This part closes the front of a link conveyor's drive end and carries one wheel bearing. Origin: wheel axis; x along the beam, z up, y outward from the middle plane.

- Bearing 80 × 125 × 14, outer face at y = 53, pushed in from outside; it must float axially. Radial load 600 N.
- Beam seat at y = 35, x from 165 to 280, z within ±105. M8 threads at x = 180 and 260, z = ±58; 10 mm dowels at the same x, z = 0.
- Rail ends bolt down with M6 at x = 90 and 140, z = ±122, y = 40.5.
- For x < 0 a half-ring guide lies at y = 35 to 48, radius 92 to 160, with five M6 on radius 99 at 98, 135, 180, 225 and 262 degrees.
- From x = 0.3 on, side strips cover y = 48 to 53 beyond z = ±105.
- Eight M8 threads on a 165 circle for accessories.
- A 22 mm plugged oiling port at the tooth tips (radius 143).
- Dry hall; 60 a year.

The bearing must lie in line with its partner across the beam, so its seat, the dowel holes and the ledges are milled in one set-up. Aluminium 6061-T6 suits the low load; the plate is 18 mm thick and stays bare, since an anodic layer of 0.01 mm would narrow the dowel holes by about as much and take away their slip.

The seat is 125.01 mm, a sliding fit, and 14.5 mm deep. The half millimetre behind the ring is its float, and 3.5 mm of shoulder remains. The dowel holes are reamed to 10.02 so that the plate slips over its pins.

On the curve side the back is milled away to leave a 5 mm skin over the half-ring guide. A round boss of radius 91.9 stays and centres that guide. Two ledges, 13 mm thick, reach out to z = ±122 and take the rail screws, because the beam only begins at x = 165.

The oiling port sits at x = 150. It narrows from 22 to 18 mm, which stops the plug.

The model, in build123d:

```python
"""Head plate. It lies flat: y here is the brief's z (up), and z is the brief's y, the distance from the module's middle plane. With driven = True it becomes the rear plate, on the driven side."""

from math import cos, radians, sin, tan
from build123d import *

PITCH = 80
POCKETS = 12
LINKS = 75  # odd, so that the polygon effects of wheel and return cam cancel
STEP = 360 / POCKETS
CENTRES = (LINKS - POCKETS) * PITCH / 2
FACE_Y = 53
STRIP_Y = 48
SEAT_Y = 35
HEAD_R = 160  # the rims of both ends, which lie under the link faces so that fixtures may overhang
WAIST_Z = 105
RAIL_SEAT_Z = 122
SEAM = 0.1  # play beside each milled plate
CORNER = 3.5  # where a plate meets a strip
EDGE = 0.5  # lead-in and edge chamfer
RIM_EDGE = 1.5
HEAD_END = 280
WEB_ROW_Z = 58
RAIL_L, RAIL_SECTIONS = 480, 5
RAIL_START = (CENTRES - RAIL_SECTIONS * RAIL_L) / 2
RAIL_MIDS = [RAIL_START + (i + 0.5) * RAIL_L for i in range(RAIL_SECTIONS)]
RAIL_HOLES = (-2 * PITCH, 0, 2 * PITCH)
LEDGE_X, LEDGE_L, NOSE_SCREW_X = 60, 100, 90  # from each curve's centre: the rails' ends are screwed to ledges of the plates
HEAD_LEDGE_XS = [NOSE_SCREW_X, RAIL_MIDS[0] + RAIL_HOLES[0]]
RAIL_SCREW_Y = 40.5
RAIL_SCREW = 6
RAIL_THREAD_DEPTH = 13
BEARING_W = 14
BEARING_SEAT = 125.01  # H7: each bearing slides in on its cap
BEARING_FLOAT = 0.5  # behind the front outer ring; the rear one is clamped by the flange ring, and locates the wheel
SHOULDER_D = 116
FLANGE_PCD, FLANGE_HOLES, FLANGE_THREAD, FLANGE_DEPTH = 165, 8, 8, 12
RING_DOWELS = [(s * FLANGE_PCD / 2, 0) for s in (1, -1)]
SIGHT_X, SIGHT_D, SIGHT_THROAT_D = 150, 22, 18  # port through which the sprocket teeth are looked at and oiled
PLUG_L = 15
SENSOR_R = 136
SENSOR_THREAD = 12
SENSOR_AT = (SENSOR_R * cos(radians(STEP)), SENSOR_R * sin(radians(STEP)))
HEAD_XS = (180, 260)
HEAD_SCREWS = [(x, s * WEB_ROW_Z) for x in HEAD_XS for s in (1, -1)]
PLATE_SCREW = 8
PLATE_HEAD_Y = 44.5
HEAD_DOWEL_DEPTH = 14
HEAD_DOWEL_SEAT = 9.98  # P7, press seat of the flange ring's dowels, in the rear plate only
HEAD_DOWEL_SLIP = 10.02
BOSS_R, BOSS_CORNER = 92, 6.5  # pilot of the curve guide
CURVE_SCREW_R, CURVE_ANGLES = 99, (98, 135, 180, 225, 262)
CURVE_SCREWS = [(CURVE_SCREW_R * cos(radians(a)), CURVE_SCREW_R * sin(radians(a))) for a in CURVE_ANGLES]
CURVE_SCREW = 6
THREAD_PITCH = {4: 0.7, 5: 0.8, 6: 1, 8: 1.25, 10: 1.5, 12: 1.75}
DRILL_POINT = 140
CLEARANCE = {4: 4.5, 5: 5.5, 6: 6.6, 8: 9}
COUNTERBORE = {5: 9.5, 6: 10.5, 8: 15}
HANGING = (Align.CENTER, Align.CENTER, Align.MAX)


def drill_depth(size, depth):
    """A blind thread's core hole goes two pitches further."""
    return depth + 2 * THREAD_PITCH[size]


def tapped_hole(size, depth):
    """The room of a blind thread under z = 0, drawn at its major diameter down to the drill's point."""
    with BuildPart(mode=Mode.PRIVATE) as hole:
        Cylinder(size / 2, drill_depth(size, depth), align=HANGING)
        with Locations((0, 0, -drill_depth(size, depth))):
            Cone(0, size / 2, size / 2 / tan(radians(DRILL_POINT / 2)), align=HANGING)
    return hole.part


def ledge_places(xs):
    """The mouths of the rail screws' threads in a plate's upper and lower ledge."""
    return [Plane((x, s * RAIL_SEAT_Z, RAIL_SCREW_Y), z_dir=(0, s, 0)) for x in xs for s in (1, -1)]


driven = False

rail_thread = tapped_hole(RAIL_SCREW, RAIL_THREAD_DEPTH)
flange_thread = tapped_hole(FLANGE_THREAD, FLANGE_DEPTH)
half = WAIST_Z - SEAM
with BuildPart() as plate:
    with BuildSketch(Plane.XY.offset(SEAT_Y)) as outline:
        Circle(HEAD_R)
        split(bisect_by=Plane.YZ, keep=Keep.BOTTOM)
        Rectangle(HEAD_END - SEAM, 2 * half, align=(Align.MIN, Align.CENTER))
        fillet(outline.vertices().sort_by_distance((0, 0))[:2], CORNER)
    extrude(amount=FACE_Y - SEAT_Y)
    chamfer(plate.edges().filter_by(GeomType.CIRCLE).group_by(Axis.Z)[-1].group_by(SortBy.RADIUS)[-1], RIM_EDGE)
    with BuildSketch(Plane.XY.offset(SEAT_Y)) as step:  # seat of the curve guide
        Rectangle(2 * HEAD_R, 4 * HEAD_R, align=(Align.MAX, Align.CENTER))
        Circle(BOSS_R - SEAM, mode=Mode.SUBTRACT)
        fillet(step.vertices().group_by(Axis.X)[-1].sort_by_distance((0, 0))[:2], BOSS_CORNER)
    extrude(amount=STRIP_Y - SEAT_Y, mode=Mode.SUBTRACT)
    with BuildSketch(Plane.XY.offset(SEAT_Y)) as ledges:  # behind the strips
        Rectangle(HEAD_END - SEAM, 2 * half, align=(Align.MIN, Align.CENTER))
        with Locations((LEDGE_X, 0)):
            Rectangle(LEDGE_L, 2 * RAIL_SEAT_Z, align=(Align.MIN, Align.CENTER))
        fillet(ledges.vertices().sort_by_distance((LEDGE_X + LEDGE_L / 2, 0))[:4], CORNER)
    extrude(amount=STRIP_Y - SEAT_Y)
    with Locations(ledge_places(HEAD_LEDGE_XS)):
        add(rail_thread, mode=Mode.SUBTRACT)
    with Locations((0, 0, FACE_Y)):
        Hole(SHOULDER_D / 2)
        CounterSinkHole(BEARING_SEAT / 2, BEARING_SEAT / 2 + EDGE, BEARING_W if driven else BEARING_W + BEARING_FLOAT, 90)  # seat of the 16016
        if driven:
            with PolarLocations(FLANGE_PCD / 2, FLANGE_HOLES, 180 / FLANGE_HOLES):
                Hole(FLANGE_THREAD / 2)
            with Locations(RING_DOWELS):
                Hole(HEAD_DOWEL_SEAT / 2, HEAD_DOWEL_DEPTH)
            with Locations(SENSOR_AT):
                Hole(SENSOR_THREAD / 2)
        else:
            with PolarLocations(FLANGE_PCD / 2, FLANGE_HOLES, 180 / FLANGE_HOLES):
                add(flange_thread, mode=Mode.SUBTRACT)
            with Locations((SIGHT_X, 0)):
                CounterBoreHole(SIGHT_THROAT_D / 2, SIGHT_D / 2, PLUG_L)
        with Locations([(x, 0) for x in HEAD_XS]):
            Hole(HEAD_DOWEL_SLIP / 2)
        with Locations(HEAD_SCREWS):
            CounterBoreHole(CLEARANCE[PLATE_SCREW] / 2, COUNTERBORE[PLATE_SCREW] / 2, FACE_Y - PLATE_HEAD_Y)
        with Locations(CURVE_SCREWS):
            Hole(CLEARANCE[CURVE_SCREW] / 2)

result = plate.part
```
